This panel holds the fibre ports of a wall cabinet, facing the front. Datum: its middle, on the plane of the posts' tops.

- Four M5 posts, 28 mm apart across and 406 along.
- 36 duplex adapters in three groups of twelve, the groups 124 apart. Body 9.3 × 12.8, flange 9.3 × 22 with its long side across; they snap into sheet of up to 1.8 mm, paint included.
- Fingers need 10 mm between adapters along the panel.
- Behind the panel, an adapter takes 14 mm, and its plug and fibre bend another 80. The back wall is 14.5 mm behind the posts' tops.
- Neighbours leave 27.5 mm on each side of the middle.
- 40 N on any port, in or out, may move it 0.5 mm.
- Bonded to earth through its posts.
- 1,000 a year.

Two columns of adapters, 24 apart, just fit the width: their flanges reach 23 mm from the middle, and the face is 52 wide with its bends. Along the panel the pitch is 20, which leaves 10.7 for fingers.

The panel is a bridge of 1.5 mm DC01, laser-cut and folded. Painted, it is under the clips' 1.8. It stands 100 high, so a plug has 100 mm behind its adapter. The legs take the push edgewise.

The face spans 380 mm and is weakened by cut-outs of 9.7 × 13.2. Lips 15 deep along both sides bring its stiffness to about 1,730 mm⁴. Then 40 N in the middle bends it 40 × 380³ / (48 × 210,000 × 1,730) = 0.13 mm. A flat strip, even without cut-outs, would bend 15.

The feet run 23 mm outward, with 5.5 mm holes 13 from the legs, where a screwdriver reaches them from the front. Their seats are masked from paint for the earth contact.

The model, in FreeCAD:

```python
"""Adapter panel. A flanged face on two legs, which take the plugs' force edgewise; its feet lie on z = 0."""

import FreeCAD as App
import Part
from FreeCAD import Vector

T, R = 1.5, 1.5  # thickness, inside bend radius
BEND = R + T  # outside bend radius
CORNER = 3
M5_HOLE = 5.5
SLOT_PITCH = 31
TRAY_PITCH = 4 * SLOT_PITCH
PANEL_W = 52
PANEL_L = 380
PANEL_H = 100
PANEL_FOOT = 23
PANEL_LIP = 15
PANEL_POSTS = (28, PANEL_L + 26, 2, 2)
PORT_GRID = (24, 20, 2, 6)  # twelve adapters in each group, latches up
CUT_OUT = (9.7, 13.2)  # SC simplex / LC duplex footprint, with room for paint

end, side, lip = PANEL_L / 2, PANEL_W / 2, PANEL_H - PANEL_LIP


def fillet(solid, radius, *middles):
    """Fillet the edges that have their middle at one of these points."""
    edges = [
        edge
        for edge in solid.Edges
        if any(edge.CenterOfMass.isEqual(Vector(*m), 0.001) for m in middles)
    ]
    return solid.makeFillet(radius, edges)


def grid(dx, dy, nx, ny):
    """Points of a grid centred on the origin."""
    return [
        Vector((i - (nx - 1) / 2) * dx, (j - (ny - 1) / 2) * dy, 0)
        for i in range(nx)
        for j in range(ny)
    ]


# half of the face, with one leg and its foot
half_w = side - BEND
outline = [
    (0, PANEL_H),
    (end, PANEL_H),
    (end, T),
    (end + PANEL_FOOT, T),
    (end + PANEL_FOOT, 0),
    (end - T, 0),
    (end - T, PANEL_H - T),
    (0, PANEL_H - T),
    (0, PANEL_H),
]
wire = Part.makePolygon([Vector(-half_w, y, z) for y, z in outline])
leg = Part.Face(wire).extrude(Vector(2 * half_w, 0, 0))
leg = fillet(leg, BEND, (0, end, PANEL_H), (0, end - T, 0))
leg = fillet(leg, R, (0, end - T, PANEL_H - T), (0, end, T))
leg = fillet(
    leg,
    CORNER,
    (-half_w, end + PANEL_FOOT, T / 2),
    (half_w, end + PANEL_FOOT, T / 2),
)

# half of the face, with one lip
half_l = end - BEND
outline = [
    (0, PANEL_H),
    (side, PANEL_H),
    (side, lip),
    (side - T, lip),
    (side - T, PANEL_H - T),
    (0, PANEL_H - T),
    (0, PANEL_H),
]
wire = Part.makePolygon([Vector(x, -half_l, z) for x, z in outline])
flange = Part.Face(wire).extrude(Vector(0, 2 * half_l, 0))
flange = fillet(flange, BEND, (side, 0, PANEL_H))
flange = fillet(flange, R, (side - T, 0, PANEL_H - T))
flange = fillet(
    flange,
    CORNER,
    (side - T / 2, -half_l, lip),
    (side - T / 2, half_l, lip),
)

legs = leg.fuse(leg.mirror(Vector(0, 0, 0), Vector(0, 1, 0))).removeSplitter()
flanges = flange.fuse(flange.mirror(Vector(0, 0, 0), Vector(1, 0, 0))).removeSplitter()
panel = legs.fuse(flanges).removeSplitter()

port_corner = Vector(-CUT_OUT[1] / 2, -CUT_OUT[0] / 2, PANEL_H - T)
ports = [
    Part.makeBox(CUT_OUT[1], CUT_OUT[0], T, port_corner + p + Vector(0, y, 0))
    for y in (-TRAY_PITCH, 0, TRAY_PITCH)
    for p in grid(*PORT_GRID)
]
posts = [Part.makeCylinder(M5_HOLE / 2, T, p) for p in grid(*PANEL_POSTS)]
result = panel.cut(ports + posts)
Part.show(result)
```
